- Links three pieces of a tap changer's spring drive: a crank, the spring rod's eye above it and a driving gear below it.
- Datum: the crank's underside, with the pin's axis upright, 25 mm from the shaft.
- Crank: steel, 20 mm thick, 10 mm hole. The pin must be fast in it.
- Rod eye: bronze, 12 mm bore with square edges, 14 mm thick, starting 0.3 mm above the crank. It swings on the pin and must not lift off.
- Gear: bronze, its top 0.2 mm below datum. A slot there, 10.4 mm wide and 12 mm deep, pushes the pin round and lets it run free.
- Spring force: 75 mm of compression x 10 N/mm = 750 N.
- Gear force in a jam: 7 N·m at the limiter x 10 / 25 mm = 2800 N.
- Oil bath, 7300 snap changes a year.
- 200 a year.

One stepped pin serves all three neighbours and goes in from above, through the eye and into the crank. Each diameter is larger than the one below it.

The tail is 9.95 mm and reaches 11 mm below the crank, which leaves 1.2 mm over the slot's floor. The seat is 10.03 mm, a press fit in the 10 mm hole. The 11.95 mm journal turns in the eye with 0.05 mm of play, and its shoulder stops the pin on the crank. An 18 mm head keeps the eye on, and stands 15.1 mm above the crank, 1.1 mm more than the eye's thickness: 0.6 mm for end play and 0.5 mm for the fillet in its corner.

A jam loads the tail most. There 2800 N acts about 5.6 mm below the crank and bends the 9.95 mm section by 162 MPa. The springs bend the seat by 750 x 7.3 / 99 = 55 MPa. I choose 42CrMo4 for this, nitrided against wear in the eye and the slot.

The pin is turned, then ground on seat and journal, where the fits matter. A 0.5 mm fillet eases the corner under the head.

That fillet sets the head's height. Under a head at 14.6 mm it would start 14.1 mm above the crank, so the square edge of the loaded bore would meet it after 0.1 mm of lift instead of 0.6, and ride on it at the eye's set height of 0.3 mm. With the head 0.5 mm higher the fillet starts at 14.6 mm, which gives the full 0.6 mm of end play and leaves the eye's edges square.

CAD program (build123d, mm):

```python
"""Crank pin. stock stands on the two diameters that are ground: the seat in the crank, and the journal of the rod eye."""

from build123d import *

SLIP = 0.05
EDGE = 0.5  # chamfer of the pin's two ends, and fillet under its head
CRANK_PIN_SEAT = 10.03  # s6
CRANK_T = 20
EYE_T = 14
ROD_D = 12


def outline(*points, mode=Mode.ADD):
    """A polygon in the open sketch."""
    area = sum(a[0] * b[1] - b[0] * a[1] for a, b in zip(points, points[1:] + points[:1]))
    Polygon(*(points if area > 0 else points[::-1]), align=None, mode=mode)


def near(sketch, *points):
    return [sketch.vertices().sort_by_distance((*p, 0))[0] for p in points]


def turned(z, *steps, bore=(), edge=EDGE, lead=None):
    """A stepped shaft along Z in the open part, from z upward; each step is a diameter and the height at which it ends.
    It can have a stepped bore, and its edges are chamfered; lead is the chamfer of the two ends."""
    def line(steps):
        points = [(0, z)]
        for d, top in steps:
            points += [(d / 2, points[-1][1]), (d / 2, top)]
        return points[1:]

    outside, inside = line(steps), line(bore or [(0, steps[-1][1])])
    shoulders = [max(a, b) for a, b in zip(outside[1::2], outside[2::2]) if abs(a[0] - b[0]) > 3 * edge]
    mouths = [p for p in (inside[0], inside[-1]) if p[0]]
    with BuildSketch(Plane.XZ) as section:
        outline(*outside, *inside[::-1])
        chamfer(near(section, outside[0], outside[-1]), lead or edge)
        if shoulders + mouths:
            chamfer(near(section, *shoulders, *mouths), edge)
    revolve(section.sketch, Axis.Z)


CATCH_DEPTH = 12
stock = 0

neck = CRANK_T + EYE_T + 0.6 + EDGE  # the eye has 0.6 of end play below the fillet
with BuildPart() as part:
    turned(1 - CATCH_DEPTH, (10 - SLIP, 0), (CRANK_PIN_SEAT + stock, CRANK_T), (ROD_D - SLIP + stock, neck), (18, neck + 3.4), edge=0.2, lead=EDGE)
    fillet(part.edges().filter_by(GeomType.CIRCLE).sort_by_distance((0, 0, neck))[0], EDGE)

result = part.part
```
